A 3 g camera on a quadcopter needs a side support on its right, which steadies it and locates it without passing on rotor vibration of 600 to 920 Hz. Datum: craft centre at floor level, x right, y forward. The camera is centred at (0, 29.4, 34.5) and tilted 25° up. Its side face is at x 7, with a hole 2.4 mm wide and 1 mm deep, 0.8 mm behind the centre on the lens axis. Soft bars above and below the camera end at x 6.85 and have pilot holes for 2 mm screws, 8 mm above and below that hole. The support stands on an aluminium ear with its top at (13.7, 16.4, 25), tapped M1.4. The maker cannot print soft plastics. 1,500 right-hand pieces are made a year.

The leg is moulded in TPU, soft enough to keep the camera's own swing below the rotors' frequencies.

A cheek 2 mm thick, 4.6 mm wide and 20 mm high lies against the camera's side and the ends of both bars. It is drawn against the bars at x 6.85, so it presses 0.15 mm into the camera's side and takes up any play. A tapered peg, 2.4 mm across and 0.8 mm long, enters the camera's hole and fixes its place along the lens axis. Two 2.2 mm holes pass the screws.

From the cheek a band runs back and down to the ear. It is 1 mm thick in its upright sections, which leaves about 0.8 mm square to its faces where it is steepest. It lies flat at the foot, where it must meet the plate, and twists by 70° to join the upright cheek. Its width goes from 4.4 mm at the foot to 3.2 mm at the top. The foot is a disc 5.2 mm across and 1.1 mm thick, with a 1.6 mm hole for the screw.

The part in build123d (millimetres):

```python
"""Right camera leg. A cheek on the camera's side, and a band that twists down to the aluminium ear."""

from build123d import *

UP = (Align.CENTER, Align.CENTER, Align.MIN)
DRAFT = 1
M14_CLEAR = 1.6
M2_CLEAR = 2.2
MOUTH_Z = 7.5
SEAT_TOP = 16
PLATE_Z, PLATE_T = MOUTH_Z + SEAT_TOP, 1.5
PLATE_TOP = PLATE_Z + PLATE_T
EAR_AT = (13.7, 16.4)
CAMERA_TILT = 25
CAMERA_AT = Pos(0, 29.4, 34.5) * Rot(CAMERA_TILT, 0, 0)
CAMERA_W = 14
CRADLE_H, CRADLE_BACK, CRADLE_FRONT = 19.6, -3, 1.2
CRADLE_GRIP = 0.3  # the window between bars and cheeks is so much smaller than the camera
CRADLE_W = CAMERA_W - CRADLE_GRIP
PEG_D, PEG_L = 2.4, 1  # width and depth of the hole in the camera's side; the peg is 0.8 as long
SIDE_SCREW_Y = -0.8
SIDE_SCREW_Z = 8
BAND_T = 1
FOOT_D, FOOT_T = 5.2, 1.1  # the band's foot
CHEEK_T, CHEEK_R = 2, 1.4
LEG = [((13.9, 17.2, 25.55), 4.4, 0), ((14.6, 19.8, 25.65), 4.4, 0), ((14.8, 22.4, 26.3), 4.2, 0), ((14.4, 24.7, 27.4), 3.8, 5),
       ((13.6, 26.7, 28.8), 3.4, 18), ((12.3, 28.1, 30.2), 3.2, 40), ((10.5, 28.9, 31.3), 3.2, 62), ((8.1, 29.1, 31.8), 3.2, 70)]


def side_screw_axis(way):
    return CAMERA_AT * Pos(0, SIDE_SCREW_Y, way * SIDE_SCREW_Z) * Rot(0, 90, 0)


def leg_planes():
    """An upright plane across the right leg at each of its sections, x outward."""
    middles = [Vector(at) for at, _, _ in LEG]
    ways = [middles[min(k + 1, len(LEG) - 1)] - middles[max(k - 1, 0)] for k in range(len(LEG))]
    return [Plane(at, x_dir=(way.Y, -way.X, 0), z_dir=(-way.X, -way.Y, 0)) for at, way in zip(middles, ways)]


face = Plane(CAMERA_AT * Plane.YZ.offset(CRADLE_W / 2).location)
with BuildPart() as part:
    with BuildSketch(face):
        with Locations((SIDE_SCREW_Y, 0)):
            RectangleRounded(CRADLE_FRONT - CRADLE_BACK + 0.4, CRADLE_H + 0.4, CHEEK_R)
    extrude(amount=CHEEK_T)
    with BuildSketch(face):
        with Locations((SIDE_SCREW_Y, 0)):
            Circle(PEG_D / 2)
    extrude(amount=-0.8 * PEG_L, taper=3 * DRAFT)
    with Locations(side_screw_axis(1), side_screw_axis(-1)):
        Hole(M2_CLEAR / 2, CAMERA_W)
    for plane, (_, width, raised) in zip(leg_planes(), LEG):
        with BuildSketch(plane):
            SlotOverall(width, BAND_T, rotation=raised)
    loft()
    with Locations((*EAR_AT, PLATE_TOP)):
        Cylinder(FOOT_D / 2, FOOT_T, align=UP)
        Hole(M14_CLEAR / 2, 2 * BAND_T)

result = part.part
```
